Design the flexible seal that closes the slot on top of a linear axis while the slider passes beneath it.

- The slot is 23 mm wide. Beside it, magnets 2.5 mm wide lie flush with the top face, at 11.5 to 14 mm from the centreline.
- Recesses 29.4 mm wide in both end pieces take its ends. M4 screws and clamps hold it there, 549 mm apart lengthwise and 15 mm across. Its slack must be adjustable.
- The slider lifts it by 5.75 mm over a 40 mm crest, and lets it down flat again 54 mm from the slider's middle on each side.
- The wave travels at up to 2 m/s, all day, in dust and small chips.
- Yearly need: 1,000.

It has to stick to magnets and bend without end, so I choose 301 stainless, whose hard rolling gives both spring and magnetism. It is laser-cut from coil, and the edges are dressed because cracks would start there.

Thickness decides its life. Each ramp has 34 mm to rise 5.75 mm, which two opposed arcs of 51 mm radius and 18 degrees do with a short straight between them. At 0.1 mm the bending stress is 190,000 × 0.1 / (2 × 51) = 186 MPa. At 0.2 mm it would be twice that on every pass.

A width of 29 mm covers both magnets and leaves 0.2 mm a side in the recesses. The strip stays flat when free, since the slider makes the wave. The wave uses about 1.3 mm of extra length, and the screw holes are slots 6 mm long in which that slack is set.

CAD program (CadQuery, mm):

```python
"""Dust strip. Flat when free; drawn in place, with the wave that the slider carries along, here with its middle at x = 314.5.

The origin is on the centreline, 47.5 mm below the top face and 4.5 mm inside the first pair of screws; x runs along the slot and z up.
"""

import math
import cadquery as cq

SIDES = (-1, 1)
CLEAR = {2: 2.2, 2.5: 2.7, 3: 3.4, 4: 4.5}
LENGTH = 540
TOP_Z = 47.5
STRIP_W, STRIP_T = 29, 0.1  # rolled hard, which also makes it magnetic
STRIP_SLOT_L = 6  # the strip's slack is set in these slots
STRIP_SCREW_X, STRIP_SCREW_Y = 4.5, 7.5
STRIP_CLAMP_W = 8
SLIDER_X = 314.5
BRIDGE_Z = 53
FILM_T = 0.25
CREST_X, FOOT_X, CREST_Z = 20, 54, BRIDGE_Z + FILM_T  # the strip's wave inside the slider: radius 51, 190 MPa
WAVE_ANGLE = 18
WAVE_SIN, WAVE_COS = math.sin(math.radians(WAVE_ANGLE)), math.cos(math.radians(WAVE_ANGLE))
WAVE_R = ((FOOT_X - CREST_X) * WAVE_SIN - (CREST_Z - TOP_Z) * WAVE_COS) / (2 - 2 * WAVE_COS)
WAVE_SLOPE = (FOOT_X - CREST_X - 2 * WAVE_R * WAVE_SIN) / WAVE_COS
STRIP_SCREWS = [(x, s * STRIP_SCREW_Y) for x in (-STRIP_SCREW_X, LENGTH + STRIP_SCREW_X) for s in SIDES]
STRIP_START = -STRIP_SCREW_X - STRIP_CLAMP_W / 2
STRIP_BENDS = [(SLIDER_X - FOOT_X - STRIP_START, 1), (WAVE_SLOPE, -1), (2 * CREST_X, -1), (WAVE_SLOPE, 1)]  # a straight, then a turn up or down


def bend_arcs(lift):
    """Start, middle and end of each bend, on the strip's face at this height above its underside."""
    arcs = []
    x, z, heading = STRIP_START, TOP_Z + lift, 0
    for straight, turn in STRIP_BENDS:
        x, z = x + straight * math.cos(heading), z + straight * math.sin(heading)
        radius = WAVE_R + turn * (STRIP_T / 2 - lift)
        arc = [(x, z)]
        for part in (0.5, 1):
            angle = heading + part * turn * math.radians(WAVE_ANGLE)
            arc.append((
                x + turn * radius * (math.sin(angle) - math.sin(heading)),
                z + turn * radius * (math.cos(heading) - math.cos(angle)),
            ))
        arcs.append(arc)
        (x, z), heading = arc[-1], angle
    return arcs


profile = cq.Workplane("XZ").moveTo(STRIP_START, TOP_Z)
for start, middle, end in bend_arcs(0):
    profile = profile.lineTo(*start).threePointArc(middle, end)
profile = profile.lineTo(LENGTH - STRIP_START, TOP_Z).lineTo(LENGTH - STRIP_START, TOP_Z + STRIP_T)
for start, middle, end in reversed(bend_arcs(STRIP_T)):
    profile = profile.lineTo(*end).threePointArc(middle, start)
profile = profile.lineTo(STRIP_START, TOP_Z + STRIP_T).close()

slots = (
    cq.Workplane("XY", origin=(0, 0, TOP_Z))
    .pushPoints(STRIP_SCREWS)
    .slot2D(STRIP_SLOT_L, CLEAR[4])
    .extrude(STRIP_T)
)
strip = profile.extrude(STRIP_W / 2, both=True).cut(slots)

result = strip
```
